Inside a steel box tube with a 34 × 19 mm bore, the cross-beam of a withdrawable circuit breaker, a seat backs up the spring that pushes each locking tongue outward; one left and one right make 3,000 a year. From the bore's centre and the seat's middle, the spring is 14 mm outside, lies on the axis and presses with 11 to 36 N, and the tongue's 8 mm square tail comes in to 7 mm. A 5 mm sliding bar passes along the rear wall, 4 to 9 behind centre and 10 to 15.5 from it in height, below on the right and above on the left, and its wide end stops 9 mm inboard; centred on the seat, the tube has a countersunk M3 hole below and, on the left, an M5 screw from the front that must pull an apron tight, in occasional damp.

Left and right seats see the same spring but have the sliding bar on opposite edges. One piece serves both, because it has a rebate along both rear edges and a spring pocket in both ends.

The outline is constant along the spring's axis, so the seat is pressed that way in steel powder and sintered, which suits 3,000 a year. The punches form the pockets. Only the cross holes are left to be drilled and tapped: M5 right through, which makes the left seat the apron screw's nut, and M3 from below. The tapped seat is then blackened in steam and oiled: the oxide closes the pores, and keeps rust off in occasional damp.

At 33.6 × 18.6 it slides into the tube with 0.4 to spare each way. The rebates clear the bar by 0.3. The body is 15 long, which leaves 1.5 to the bar's wide end.

Each pocket is 2 deep and tapers from 15.2 to about 14.5, so it centres the 14 mm spring. Its floor lies 1.5 beyond the tongue's tail at full draw. Between the two floors 11 mm remains, with 3 mm of metal on either side of the M5 hole.

The model, in FreeCAD:

```python
"""Spring seat. It fits either hand. The left one is also the nut of the apron's outer screw."""

import FreeCAD as App
import Part
from FreeCAD import Vector
import math

SIDES = (-1, 1)
BEAM_D = 25
BEAM_H = 40
BEAM_WALL = 3
TONGUE_T = 8
GUIDE_T = 15
SEAT_POCKET = (15.2, 2)
LOCK_BAR_PLAY = 0.3
LOCK_BAR_EDGE = 10


def between(y0, y1, z0, z1, radius):
    """A rectangle with round corners in the (y, z) plane."""
    z0, z1 = sorted((z0, z1))
    r = radius
    c = r * (1 - math.sqrt(0.5))
    corners = [
        (Vector(0, y0, z0 + r), Vector(0, y0 + c, z0 + c), Vector(0, y0 + r, z0)),
        (Vector(0, y1 - r, z0), Vector(0, y1 - c, z0 + c), Vector(0, y1, z0 + r)),
        (Vector(0, y1, z1 - r), Vector(0, y1 - c, z1 - c), Vector(0, y1 - r, z1)),
        (Vector(0, y0 + r, z1), Vector(0, y0 + c, z1 - c), Vector(0, y0, z1 - r)),
    ]
    edges = []
    for corner, following in zip(corners, corners[1:] + corners[:1]):
        edges.append(Part.Arc(*corner).toShape())
        edges.append(Part.LineSegment(corner[2], following[0]).toShape())
    return Part.Face(Part.Wire(edges))


def beam_filling():
    """The section of what slides into the beam's tube, and lies against its face and floor."""
    deep, high = BEAM_D / 2 - BEAM_WALL, BEAM_H / 2 - BEAM_WALL
    return between(-deep, deep - 0.4, -high, high - 0.4, 2)


def spring_seat_outline():
    """The lock bar runs in one of its rebates."""
    section = beam_filling()
    for s in SIDES:
        section = section.cut(between(TONGUE_T / 2 - LOCK_BAR_PLAY, BEAM_D, s * (LOCK_BAR_EDGE - LOCK_BAR_PLAY), s * BEAM_H, 0.5))
    return section.Faces[0]


across, deep = SEAT_POCKET
seat = spring_seat_outline().translated(Vector(-GUIDE_T / 2, 0, 0)).extrude(Vector(GUIDE_T, 0, 0))
for s in SIDES:
    seat = seat.cut(Part.makeCone(across / 2, across / 2 - deep * math.tan(math.radians(10)), deep,
                                  Vector(s * GUIDE_T / 2, 0, 0), Vector(-s, 0, 0)))
seat = seat.cut(Part.makeCylinder(5 / 2, 2 * BEAM_D, Vector(0, -BEAM_D, 0), Vector(0, 1, 0)))
seat = seat.cut(Part.makeCylinder(3 / 2, BEAM_H, Vector(0, 0, -10), Vector(0, 0, -1)))

result = seat.removeSplitter()
Part.show(result)
```
